Cover the top of a camera's tilt drive so that fingers stay out. The robot stands among the public and is wiped daily; 200 a year.

Datum: the tilt axis, on the head's middle. A lower cover, 96 wide, meets yours 39 below the axis, where it spans from 37 ahead to about 91 behind. Two side plates have outer faces 32 to each side and rise 30 above the axis. Each has one M3 thread for you, 44 behind and 24 below. The motor's top corner is 70 behind and 11 below.

The camera's flat back is 62 ahead when level; it swings 30° up and 7.5° down. Its two carrying arms, 2 mm thick, centred 39 to each side, pass through your front and rise to 8 above the axis there. A 5 mm lead passes 14 left of the middle, up to 20 above. No load but a hand's touch.

The camera's back swings about the tilt axis, so I round the brow about the same axis, with a radius of 37 mm. That leaves 25 mm in front of the brow as the camera looks up. Below the axis the front is flat, and at full downward tilt the gap narrows to about 21. That is 4 short of the 25 that keeps a finger from being crushed (ISO 13854). Drawing the cap's front back wouldn't cure it, as the lower cover's front, 37 ahead at the seam, would still be within about 22 of the camera. So I ask the camera's designer to set the camera 5 mm further ahead on its arms, with its back 67 from the axis when level. That opens the gap at full downward tilt to about 26, and the one at the brow to 30. The arms themselves stay, and the lead still comes in 14 left of the middle, so the cap's slots suit the new place. Until the camera is moved, the robot mustn't go among the public.

The front is shut but for three slots: 6 mm for each arm and 8 mm for the lead, too narrow for a finger. They run down to the seam, so the cap lifts straight off over arms and lead.

Curved, slotted and needed 200 times a year, it is printed in PA12 powder. Walls are 2 mm and flanks 3.2, because a stepped recess and notches up to 1.4 deep mark the flanks. One boss a side reaches in to the side plate and hides its M3 screw's head. A 0.6 mm gap at the seam allows for the print's tolerance.

The model, in CadQuery:

```python
"""Head cap. The origin is on the floor, midway between the robot's drive wheels; the tilt axis runs along x at y = 52, z = 1370, and the front faces -y."""

import cadquery as cq

SHEET_T = 2  # of the carrying arms
MOUNT = 22  # from the head's middle to each side plate's inner face
TILT_Y, TILT_Z = 52, 1370
HEAD_W, HEAD_WALL, HEAD_FLANK, HEAD_SEAM = 96, 2, 3.2, 1331
HEAD_FRONT, HEAD_BROW = 15, 37  # the brow is round about the tilt axis, so the camera's back keeps a finger's 25 mm from it
HEAD_SIDE = [(106, 1272, 5), (152, 1272, 5), (152, 1298, 5), (134, 1368, 5), (56, 1407, 5), (HEAD_FRONT, 1407, HEAD_BROW), (HEAD_FRONT, 1308, 5)]
ARM_SLOT, LEAD_SLOT = (6, 1382), (8, 1395)  # width, top: too narrow for a finger
HEAD_SCREWS = [(96, 1346)]
HEAD_MARK_Y, HEAD_MARK = TILT_Y + 4, ((24, 0.6), (12, 1.4))  # a stepped round recess over each tilt bearing: diameters and depths
SEAM_NOTCH_Y, SEAM_NOTCH = (HEAD_FRONT, 136), (48, 6, 1.4)  # in each flank, at both ends of the seam
CHEEK_T = 10
TRAY_W = 80
CAMERA_LEAD = (14, 0)
SIDES = (1, -1)  # the robot's left, then its right


def head_block(half_width, wall=0):
    """The head's rounded side profile, drawn in by wall, across the head's width."""
    profile = cq.Workplane("YZ", origin=(-half_width, 0, 0)).polyline([(y, z) for y, z, r in HEAD_SIDE]).close()
    if wall:
        profile = profile.offset2D(-wall)
    body = profile.extrude(2 * half_width)
    for y, z, r in HEAD_SIDE:
        body = body.edges("|X").edges(cq.selectors.NearestToPointSelector((0, y, z))).fillet(r - wall)
    return body


def flank(x):
    """A workplane across the head at x, with y and z as its axes."""
    return cq.Workplane("YZ", origin=(x, 0, 0))


cap = head_block(HEAD_W / 2).faces("<X or >X").edges().chamfer(1)
cap = cap.cut(head_block(HEAD_W / 2 - HEAD_FLANK, HEAD_WALL))

# slots for the carrying arms and the camera's lead
arm = (TRAY_W - SHEET_T) / 2
for x, (wide, top) in ((arm, ARM_SLOT), (-arm, ARM_SLOT), (CAMERA_LEAD[0], LEAD_SLOT)):
    slot = cq.Workplane("XY").box(wide, TILT_Y - 22, top - HEAD_SEAM, centered=(True, False, False))
    cap = cap.cut(slot.translate((x, 0, HEAD_SEAM)))

cheek = MOUNT + CHEEK_T
for s in SIDES:
    # screw bosses, from the cheeks out to the flanks
    cap = cap.union(flank(s * cheek).pushPoints(HEAD_SCREWS).circle(5).extrude(s * (HEAD_W / 2 - cheek)))
    cap = cap.cut(flank(s * (cheek + 3)).pushPoints(HEAD_SCREWS).circle(6.5 / 2).extrude(s * 20))
    cap = cap.cut(flank(s * cheek).pushPoints(HEAD_SCREWS).circle(3.4 / 2).extrude(s * 3))

    for d, deep in HEAD_MARK:
        cap = cap.cut(flank(s * HEAD_W / 2).center(HEAD_MARK_Y, TILT_Z).circle(d / 2).extrude(-s * deep))

    notches = (
        flank(s * HEAD_W / 2)
        .pushPoints([(y, HEAD_SEAM) for y in SEAM_NOTCH_Y])
        .slot2D(*SEAM_NOTCH[:2])
        .extrude(-s * SEAM_NOTCH[2])
    )
    cap = cap.cut(notches)

# the cap is what lies above the seam
below = cq.Workplane("XY", origin=(0, 0, HEAD_SEAM + 0.3)).rect(2 * HEAD_W, 400).extrude(-100)
result = cap.cut(below)
```
